Please design the see-through skin of a vertically sliding cabinet door. People watch the work through it, and it must stop the UV-C lamps' light.

Heights are from the bench, widths from the cabinet's middle, depths from the cabinet's front face. The skin is carried by an aluminium sheet frame whose front lies at depth 6, from height 267 up. The frame turns back over the top at height 942 with an outside radius of 24, and ends at depth 38. Its window spans 458 to either side, from 338 to 808.

The cabinet's sides stand at 555 either way, its roof begins at depth 40, and its own top front corner has a radius of 30. The skin should finish flush with front and roof at 948.

Four handle screws pass at height 304, at 317.5 and 330.5 either side, in spacers of 9 diameter and 6 length. They carry a 200 N pull into the frame. The room is at 10 to 40 °C. Yearly need: 300.

Tinted acrylic gives the view and absorbs UV-C. The frame lies 6 behind the cabinet's face, so a 6 mm sheet would finish flush only if it lay bare on the frame, without its tape. The sheet is therefore 5 thick, on tape of 1. It is laser-cut flat, then bent hot over a form, which suits a single bend at this volume. The outside radius of 30 continues the cabinet's corner, and the inside radius of 25 leaves the same 1 for tape round the frame's own 24.

The pane is 1,107 wide, leaving 1.5 at each cabinet side. It is 681 high and runs 38 back over the top, 2 short of the roof.

The handle must not clamp the acrylic, which grows more than its metal frame. Each pair of spacers therefore passes through one slot of 23 by 10. The pair measures 22 by 9, which leaves 0.5 all round. Over 324 mm and 20 K, acrylic outgrows aluminium by about 324 x 0.000047 x 20 = 0.3 mm, so the slots stay free. Elastic tape bonds the pane to its frame. On tape of 1 mm a 6 mm sheet would stand 1 proud of front and roof, and the handle on its 6 mm spacers would clamp it. The 5 mm sheet and its tape come to 6, so on those spacers the handle would still touch. Spacers 6.5 long are therefore asked of the handle's designer, which holds the handle 0.5 off the acrylic. The sheet is extruded, as that keeps within 5% of its thickness, or 0.25 mm, and so clear of the handle. The model below doesn't include the tape or the spacers.

CAD program (build123d, mm):

```python
"""Door pane. X is the width from the middle and Z the height from the bench; the cabinet's front face lies at Y = -350, so depth is Y + 350."""

import math
from build123d import *

HALF = 620
FRONT = -350
TOP = 948
CROWN = 30
SHEET, BEND = 2, 2
CHEEK, SEAM = 65, 1.5
INNER = HALF - CHEEK
PANEL = INNER - SEAM
DOOR_Z, PANE, TAPE, DOOR_END = 267, 5, 1, -312  # pane and tape together fill the 6 in front of the frame
HANDLE_Z = 308
DOOR_BACK = FRONT + PANE + TAPE + SHEET
PX = (1, 0, 0)
NY = (0, -1, 0)
SIDES = (-1, 1)
CUT = Mode.SUBTRACT


def grid(xs, ys, zs):
    """Every point with one of these x, y and z."""
    xs, ys, zs = (v if isinstance(v, (tuple, list, range)) else [v] for v in (xs, ys, zs))
    return [(x, y, z) for x in xs for y in ys for z in zs]


def both(half, *middles):
    return [m + s * half for m in middles or [0] for s in SIDES]


HANDLE_FEET = grid(both(324), DOOR_BACK, HANDLE_Z - 4)


def spot(axis, at, u, v):
    return Vector({"x": (at, u, v), "y": (u, at, v), "z": (u, v, at)}[axis])


def outline(axis, at, corners):
    """A closed sketch square to an axis, through corners (u, v) or (u, v, radius)."""
    points = [spot(axis, at, *c[:2]) for c in corners]
    runs = []
    for k, (corner, p) in enumerate(zip(corners, points)):
        if len(corner) > 2 and corner[2]:
            a, b = (points[k - 1] - p).normalized(), (points[(k + 1) % len(points)] - p).normalized()
            half = math.radians(a.get_angle(b)) / 2
            reach = corner[2] / math.tan(half)
            runs.append((p + a * reach, p + (a + b).normalized() * corner[2] * (1 / math.sin(half) - 1), p + b * reach))
        else:
            runs.append((p,))
    edges = []
    for run, following in zip(runs, runs[1:] + runs[:1]):
        if len(run) == 3:
            edges.append(Edge.make_three_point_arc(*run))
        if (following[0] - run[-1]).length > 1e-6:
            edges.append(Edge.make_line(run[-1], following[0]))
    return Face(Wire(edges))


def slab(axis, span, corners, mode=Mode.ADD):
    """Extrudes a sketch along an axis, over a span."""
    extrude(outline(axis, min(span), corners), abs(span[1] - span[0]), dir=spot(axis, 1, 0, 0), mode=mode)


def rect(us, vs, r=0):
    return [(us[0], vs[0], r), (us[1], vs[0], r), (us[1], vs[1], r), (us[0], vs[1], r)]


def fold(axis, span, path, t=SHEET, r=BEND):
    """Bent sheet: one face follows the path, and the metal lies to its left. A third number is that bend's own inside radius."""
    ways = [Vector(b[0] - a[0], b[1] - a[1]).normalized() for a, b in zip(path, path[1:])]
    near, far = [], []
    for k, p in enumerate(path):
        a, b = ways[max(k - 1, 0)], ways[min(k, len(ways) - 1)]
        shift = Vector(-a.Y - b.Y, a.X + b.X) * (t / (1 + a.dot(b)))
        turn, inside = a.cross(b).Z, p[2] if len(p) > 2 else r
        radii = (0, 0) if abs(turn) < 1e-9 else (inside + t, inside) if turn > 0 else (inside, inside + t)
        near.append((p[0], p[1], radii[0]))
        far.append((p[0] + shift.X, p[1] + shift.Y, radii[1]))
    slab(axis, span, near + far[::-1])


def slots(size, points, way, depth, along=PX):
    with Locations(*[Plane(p, x_dir=along, z_dir=way) for p in points]) as places:
        sketch = outline("z", 0, rect(both(size[0] / 2), both(size[1] / 2), min(size) / 2))
        cutters = [Solid.extrude(sketch, (0, 0, depth)).moved(place) for place in places.locations]
    add(cutters, mode=CUT)


with BuildPart() as p:
    fold("x", both(PANEL), [(DOOR_END, TOP), (FRONT, TOP, CROWN - PANE), (FRONT, DOOR_Z)], PANE)
    slots((23, 10), HANDLE_FEET, NY, PANE + TAPE + SHEET)  # the handle's screws clamp through spacers 6.5 long, and the acrylic is free to grow

result = p.part
```
